The front of a toy robot's right leg shows its working joint. Give it an armour-like cover, 100,000 a year, that a child can snap on and off.

Datum: midway between two 4 mm holes in the leg's front face, which lie 6 mm apart on a level line. Measure x toward the other leg, y forward, z up.

- Standard snap pins join the two pieces. They grip a thickness of 6 mm with 4 mm holes, counterbored 4.8 x 0.8 mm, take about 25 N, and should not stick out in front.
- To hide: the joint block, 17.6 mm square, centred at x = 15, z = 12.4; and the top of the shin, 17.6 mm wide, centred at x = 0.
- The leg rolls about the joint block's centre, 25° outward and 60° inward. The chest hangs above: its lower edge is at z = 23.4 and its back face at y = 7.6.

The pins want 6 mm of grip, but a plate that thick would sink in the mould and feel heavy. So I make a 2 mm ABS skin, 6 to 8 mm in front of the leg, on one boss that carries both holes. At the boss the front is dished by 2 mm, so the pins' ends lie below the surface. The skin is thickened behind the dish to keep its wall.

The outline runs from x = -10.8 to 24 and from z = -9 to 21.1, which covers nearly all of the joint block and the top of the shin. Its corners are cut on the slant to follow the leg's sideways step.

When the leg rolls inward, the upper inner corner swings up level with the chest's lower edge. The top of the plate therefore curves back by about 1 mm and passes behind the chest. Shallow V-grooves, 0.3 mm deep, draw panel lines. The piece draws straight forward, so two mould plates make it without slides.

The model, in build123d:

```python
"""Right leg cover."""

import functools
import math
from build123d import *

PITCH = 6
DRAFT = 0.6
HOLE_D = 4
RELIEF_D, RELIEF_H = 4.8, 0.8
GRIP = PITCH - RELIEF_H  # a pin's bead catches this far down its hole
SERVO_W = 30
COVER_T, COVER_FRONT = 2, -8
COVER_OUTLINE = [(-24, 21.1, 3.5), (-7, 21.1, 1.5), (-6.6, 19.2), (10.8, 1.8, 2.5), (10.8, -9, 1), (-9.2, -9, 1), (-24, 5.8, 2)]
COVER_LINES = [[(-7.1, 20), (-7.1, 14.4), (1.2, 6.3), (7, 6.3)], [(-24.5, 6.2), (-18.4, 6.2), (-10.4, -2.1), (-10.4, -8.5)],
               [(7.9, -9.5), (6.5, -5.9), (-3.9, -5.9), (-5.4, -9.5)]]
COVER_DISH = (15.8, 9.8)
SEAM_W, SEAM_D, SEAM_FLANK = 0.6, 0.3, 35
Y = Vector(0, 1, 0)


def on(axis, level=0):
    """The plane across an axis; sketches on it use the other two coordinates in the order x, y, z."""
    return {"x": Plane.YZ.offset(level), "y": Plane.XZ.offset(-level), "z": Plane.XY.offset(level)}[axis]


def span(width, middle=0):
    return middle - width / 2, middle + width / 2


def outline(plane, corners, r=0):
    """A polygon; a corner's third number is its own radius."""
    with BuildSketch(plane) as sketch:
        Polygon(*[c[:2] for c in corners], align=None)
        for u, v, radius, *_ in [(*c, r) for c in corners]:
            if radius:
                fillet(sketch.vertices().sort_by_distance((u, v, 0))[0], radius)
    return sketch.sketch


def rect(plane, u, v, r=0):
    return outline(plane, [(min(u), min(v)), (max(u), min(v)), (max(u), max(v)), (min(u), max(v))], r)


def discs(plane, d, *centres):
    with BuildSketch(plane) as sketch:
        with Locations(*(centres or [(0, 0)])):
            Circle(d / 2)
    return sketch.sketch


def pad(sketch, *levels, draft=DRAFT, mode=Mode.ADD):
    """Extrudes a sketch to each level, narrowing by the draft."""
    solids = []
    for face in sketch.faces():
        axis = Vector(*(abs(round(v)) for v in face.normal_at()))
        for level in levels:
            way = axis * (level - face.center().dot(axis))
            solid = Solid.extrude(face, way)
            if draft:
                sides = [f for f in solid.faces() if abs(f.normal_at().dot(axis)) < 0.5]
                solid = solid.draft(sides, Plane(face.center(), z_dir=way), draft)
            solids.append(solid)
    add(solids, mode=mode)


def pocket(sketch, *levels, draft=DRAFT):
    pad(sketch, *levels, draft=draft, mode=Mode.SUBTRACT)


def put(shape, *places, mode=Mode.ADD):
    with Locations(*places):
        add(shape, mode=mode)


def groove(path):
    """A shallow V-groove along a path on a face that looks toward -y."""
    floor = SEAM_W / 2 - SEAM_D * math.tan(math.radians(SEAM_FLANK))
    with BuildSketch(Plane(path @ 0, x_dir=Y, z_dir=path % 0)) as section:
        Polygon((0, -SEAM_W / 2), (SEAM_D, -floor), (SEAM_D, floor), (0, SEAM_W / 2), align=None)
    sweep(section.sketch, path, transition=Transition.RIGHT, mode=Mode.SUBTRACT)


def seam(front, points, r=0):
    with BuildLine(on("y", front)) as path:
        FilletPolyline(*points, radius=r) if r else Polyline(*points)
    groove(path.wire())


@functools.cache
def pin_hole(near, far, draft):
    """The kit's pin hole, one pitch long, relieved for the pin's collar and bead."""
    with BuildPart() as tool:
        pad(discs(on("z"), HOLE_D + (0.1 if draft else 0)), PITCH, draft=draft)
        for mouth, floor in [(0, RELIEF_H)] * near + [(PITCH, GRIP)] * far:
            pad(discs(on("z", mouth), RELIEF_D), floor, draft=2 * draft)
    return tool.part


def pin_holes(way, mouths, near=True, far=True, draft=0):
    put(pin_hole(near, far, draft), *[Plane(m, z_dir=way).location for m in mouths], mode=Mode.SUBTRACT)


def row(count):
    return [PITCH * (k - (count - 1) / 2) for k in range(count)]


def make_left_leg_cover():
    """The origin lies between its two pin holes, on the face that meets the leg. Here y runs backward, against the brief's, so the front is at y = -8."""
    back, top = COVER_FRONT + COVER_T, max(c[1] for c in COVER_OUTLINE)
    length, width = COVER_DISH
    with BuildPart() as cover:
        pad(outline(on("y", back), COVER_OUTLINE), COVER_FRONT, draft=2)
        with BuildSketch(on("x")):  # the upper end curves back
            with BuildLine():
                curve = on("x") * TangentArc((COVER_FRONT, top - 7), (COVER_FRONT + 1.1, top + 0.5), tangent=(0, 1)).edge()
                Polyline((COVER_FRONT + 1.1, top + 0.5), (COVER_FRONT - 1, top + 0.5), (COVER_FRONT - 1, top - 7), (COVER_FRONT, top - 7))
            make_face()
        extrude(amount=SERVO_W, both=True, mode=Mode.SUBTRACT)
        pad(rect(on("y", back), span(length), span(width), width / 2 - 0.1), back + 1.6, draft=45)
        pad(rect(on("y", back), span(PITCH + 6.3), span(6.3), 3.1), 0)
        pocket(rect(on("y", COVER_FRONT), span(length), span(width), width / 2 - 0.1), -PITCH, draft=45)
        pin_holes(-Y, [(x, 0, 0) for x in row(2)], draft=DRAFT)
        for points in COVER_LINES:
            seam(COVER_FRONT, points)
        groove(Wire([curve.moved(Location((COVER_LINES[0][0][0], 0, 0)))]))
    return cover.part


with BuildPart() as cover:
    add(make_left_leg_cover())
    mirror(about=Plane.YZ, mode=Mode.REPLACE)

result = cover.part
```
